Needed 900 times a year: the cap that clamps a 6 mm tube or sensor in a guide on a vessel lid. The guide ends in an M10 x 1 male thread, and a fixed nut surrounds it from 11 mm below its top; on the guide's top sits a soft conical ring with an 8.9 mm head, 4 mm high, which the cap must press down by up to 1.5 mm and keep from spreading. Two of the three tubes carry a wire ring, 6.8 mm across, that has to land on the cap and stop the tube from dropping. The cap is tightened with 0.4 N m and goes through steam at 121 °C.

The cap is a nut with a roof. It is turned from 13 mm hexagon bar in 316, so the spanner flats come with the bar, and 1.5 mm of wall is left outside the thread.

It is 15 mm high. At the start it covers 9 mm of the guide, then come 4 mm for the soft ring's head and 2 mm of roof. Tightened by 1.5 mm, its skirt reaches 10.5 mm down and still clears the nut at 11 mm.

The thread is 11.5 mm deep, so the guide can move in further as the ring gives way. Its crests and the plain 1.5 mm above it are 9 mm wide and hold the 8.9 mm head all round.

The roof's hole is 6.2 mm: the tube slides, but the 6.8 mm wire ring can't pass. The clamping force of about 400 / (0.2 × 10) = 200 N shears the roof with 200 / 57 = 3.5 MPa.

CAD program (CadQuery, mm):

```python
"""Cap."""

from math import sqrt
import cadquery as cq

FINE = 1  # pitch of the guide's thread
SMALL_D = 10  # diameter of the guide's thread
GLAND_BORE = 6.2
CAP_AF = 13
CAP_HEIGHT = 15
CAP_ROOF = 2


def hexagon(af, height):
    """A length of hexagon bar with its corners turned off at both ends."""
    turned = (
        cq.Workplane("XZ")
        .polyline([
            (0, 0),
            (af / 2 - 0.2, 0),
            (af / 2 + 1.3, 0.9),
            (af / 2 + 1.3, height - 0.9),
            (af / 2 - 0.2, height),
            (0, height),
        ])
        .close()
        .revolve(360, (0, 0, 0), (0, 1, 0))
    )
    return cq.Workplane("XY").polygon(6, 2 * af / sqrt(3)).extrude(height).intersect(turned)


result = (
    hexagon(CAP_AF, CAP_HEIGHT)
    .faces("<Z").workplane(origin=(0, 0, 0))
    .hole(GLAND_BORE)
    .faces("<Z").workplane(origin=(0, 0, 0))
    .hole(SMALL_D - FINE, CAP_HEIGHT - CAP_ROOF)
    .faces("<Z").workplane(origin=(0, 0, 0))
    .hole(SMALL_D, CAP_HEIGHT - CAP_ROOF - 1.5 * FINE)
)
```
